In a servo motor the front bearing must be fixed endways without play, under 150 N from the pulley toward the motor and 127 N from a preload spring the other way. Its outer ring, 52 mm across, sits in an aluminium hub and is about 43.4 mm inside at the face. Take the ring's rear face as zero: the hub's end stands 1.5 mm behind it, with four M5 threads 31.5 mm from the axis. A 32 mm shaft collar turns inside. Rotor blades pass 16 mm behind zero, and the winding starts at radius 39.6 mm and needs 3.3 mm of clearance. At 95 °C the hub's bore opens about 0.04 mm more than the ring. One goes into each motor, 2,000 a year.

A circlip would leave some end play, and the warm hub loosens its grip on the ring, so I clamp the ring with a screwed cap. It is a plain round part, turned from C45 tube and drilled; steel keeps it stiff between the screws.

A spigot, 51.8 mm across and 1.9 mm high, enters the hub and presses on the outer ring. It is 0.4 mm higher than the ring is deep, so the cap never touches the hub and all the screws' force goes into the ring. The 44 mm bore clears the inner ring and the shaft's collar.

The outside is 72 mm, which leaves 3.6 mm to the winding. The plate is 6 mm thick. With 5 mm screw heads the whole stands 12.9 mm behind the ring and clears the blades by 3.1 mm.

CAD program (CadQuery, mm):

```python
"""Bearing cap. A stiff steel ring that clamps the front bearing's outer ring and stays clear of the hub; z = 0 bears on that ring, and z runs toward the rotor.

FRONT_HUB_Z and FRONT_BEARING_X count from the motor's flange face instead, and are negative toward the rotor.
"""

import cadquery as cq

CLEAR = {3: 3.4, 4: 4.5, 5: 5.5}
LEAD_IN = 0.5
LOBE_R = 31.5
FRONT_HUB_Z = -28.5
FRONT_BEARING, FRONT_BEARING_X = (25, 52, 15), -12  # ISO 15 size 6205
CAP_D, CAP_BORE, CAP_T, CAP_GAP, CAP_PLAY = 72, 44, 6, 0.4, 0.2


def half_section(*points):
    """Half the section of a round piece, through corners (r, z)."""
    return cq.Workplane("XZ").polyline(points).close()


CAP_SPIGOT_H = FRONT_BEARING_X - FRONT_BEARING[2] - FRONT_HUB_Z + CAP_GAP

spigot, top = (FRONT_BEARING[1] - CAP_PLAY) / 2, CAP_SPIGOT_H + CAP_T
cap = (
    half_section((CAP_BORE / 2, 0), (spigot - LEAD_IN, 0), (spigot, LEAD_IN), (spigot, CAP_SPIGOT_H), (CAP_D / 2, CAP_SPIGOT_H),
                 (CAP_D / 2, top), (CAP_BORE / 2, top))
    .revolve(360, (0, 0, 0), (0, 1, 0))
    .copyWorkplane(cq.Workplane("XY", origin=(0, 0, top)))
    .polarArray(LOBE_R, 0, 360, 4)
    .hole(CLEAR[5])
)

result = cap
```
